- Lies under the heads of the six screws that hold a robot's wrist to its J5 reducer.
- The screws are M5, class 12.9, with 8.5 mm heads, on a 24 mm circle, each tightened to about 10 kN.
- They bear on a cast aluminium cheek, which should see no more than 150 MPa.
- Seat: a flat round recess, 33.5 mm across.
- It goes in through a 34 mm bore in the opposite cheek, on the same axis, as do the screws and their driver.
- A torch cable passes 18 mm from the seat; heads and plate together must stay clear of it.
- Open to dust, damp and some spatter. 200 a year.

A bare M5 head presses on about 33 mm², so 10 kN gives 300 MPa, twice what the casting may see. Single 10 mm washers would still give some 180 MPa, and on the 24 mm circle they reach out to 34 mm, too wide for the 33.5 mm seat.

One round plate under all six heads solves both. It is laser-cut from 2 mm S235, tumbled and zinc-plated. Less its holes it covers 713 mm², so 60 kN come to 84 MPa on average. Under the heads it is more: 2 mm of steel widen each head's print from 8.5 to about 11.7 mm, of which some 75 mm² lie within the rim and round the hole. There 10 kN give about 130 MPa, still under 150.

The diameter is 33 mm. The heads reach out to 24 + 8.5 = 32.5 mm, and the plate has to pass the 34 mm bore and drop into the 33.5 mm seat. The six holes are 5.5 mm. With 5 mm heads on top the stack stands 7 mm high, 11 mm short of the cable.

The part in CadQuery (millimetres):

```python
"""J5 clamp plate."""

import cadquery as cq

CLEAR = {5: 5.5}
OUT_CIRCLE = 24
OUT_COUNT = 6
TRUNNION_SPIGOT = 34
CLAMP_PLATE_T = 2

result = (
    cq.Workplane("XY")
    .circle(TRUNNION_SPIGOT / 2 - 0.5)
    .polarArray(OUT_CIRCLE / 2, 180 / OUT_COUNT, 360, OUT_COUNT)
    .circle(CLEAR[5] / 2)
    .extrude(CLAMP_PLATE_T)
)
```
